We need a bracket that carries the moving end of a cable chain on a travelling carriage in a lab instrument; 400 a year.

Datum: the carriage's flat top is z = 0, and its first M3 tapped hole is x = y = 0.

- The second M3 hole is at y = 12. The top is free from x = -11 to 12, and ends at y = 36.5.
- The chain's end bracket hangs against a face at z = 32.5, looking down. Its two M3 screws come from below at x = 0, y = 76.7 and 107.3.
- A fixed wall stands up to z = 5.5 between y = 64 and 72. A cover lies above at z = 38, and a panel behind at y = 115.

Chain and wires weigh on it with up to 2 N. It moves along x all day, indoors, and the wires are tied to it.

The load is tiny, but the bracket has to step up over a wall and stay under a cover. A strip of 1.52 mm 5052 sheet with two folds does this without machining. It is 14 wide, which fits the free strip of the carriage's top.

The foot takes both M3 screws. The riser stands at y = 24, ahead of the wall, and the upper leg runs back to y = 112, 3 mm short of the panel. Both bends have an inside radius of one thickness, which suits this alloy.

With 2 N at the middle of the chain bracket, 67 mm from the riser, the bending stress is 2 x 67 / 5.4 = 25 MPa. The leg sags about 2 mm there, more than half of it from the riser's and foot's bending. The chain doesn't mind that.

The sheet is too thin for a sound M3 thread, so the chain's two holes are 4.2 mm for self-clinching nuts on top. These stay below the cover.

CAD program (FreeCAD, mm):

```python
"""Loop arm. The brief's datum lies at x = -34.5, y = 22, z = 30.5 here; the axes point the same way."""

import FreeCAD as App
import Part
from FreeCAD import Vector

DOWN, UP = Vector(0, 0, -1), Vector(0, 0, 1)
CLEARANCE = {3: 3.4, 4: 4.5, 5: 5.5}
CLINCH_HOLE = 4.2
SHEET = 1.52
TROUGH = -8
LOOP_Y = 117
CHAIN_OUTSIDE = (24, 15)
CHAIN_R = 28
CHAIN_H = 2 * CHAIN_R + CHAIN_OUTSIDE[1]
ARM_Y = 3
ARM_H = 61
LOOP_ARM_X, LOOP_ARM_W, LOOP_ARM_RISE, LOOP_ARM_TOP = -34.5, 14, 46, TROUGH + CHAIN_H + SHEET
CHAIN_HOLES = (-15.3, 15.3)


def drill(part, way, points, d, depth):
    """Holes into a face that looks along way."""
    return part.cut([Part.makeCylinder(d / 2, depth, p, -way) for p in points])


def round_corners(part, corners, radius):
    """Fillet the edges across the sheet at these (y, z) corners."""
    centres = [Vector(LOOP_ARM_X, y, z) for y, z in corners]
    edges = [e for e in part.Edges if any(e.CenterOfMass.distanceToPoint(c) < 1e-3 for c in centres)]
    return part.makeFillet(radius, edges)


foot_top = ARM_H / 2 + SHEET
end = LOOP_Y - ARM_Y + CHAIN_HOLES[1] + 5
section = [
    (16, foot_top),
    (LOOP_ARM_RISE, foot_top),
    (LOOP_ARM_RISE, LOOP_ARM_TOP),
    (end, LOOP_ARM_TOP),
    (end, LOOP_ARM_TOP - SHEET),
    (LOOP_ARM_RISE + SHEET, LOOP_ARM_TOP - SHEET),
    (LOOP_ARM_RISE + SHEET, foot_top - SHEET),
    (16, foot_top - SHEET),
]
points = [Vector(LOOP_ARM_X - LOOP_ARM_W / 2, y, z) for y, z in section]
arm = Part.Face(Part.makePolygon(points + points[:1])).extrude(Vector(LOOP_ARM_W, 0, 0))

# Inside and outside of the two bends
arm = round_corners(arm, [section[1], section[5]], SHEET)
arm = round_corners(arm, [section[2], section[6]], 2 * SHEET)

# Loop arm screws
arm = drill(arm, UP, [Vector(LOOP_ARM_X, y, foot_top) for y in (22, 34)], CLEARANCE[3], SHEET)
# Moving chain screws
arm = drill(arm, DOWN, [Vector(LOOP_ARM_X, LOOP_Y - ARM_Y + y, LOOP_ARM_TOP - SHEET) for y in CHAIN_HOLES], CLINCH_HOLE, SHEET)

result = arm
Part.show(result)
```
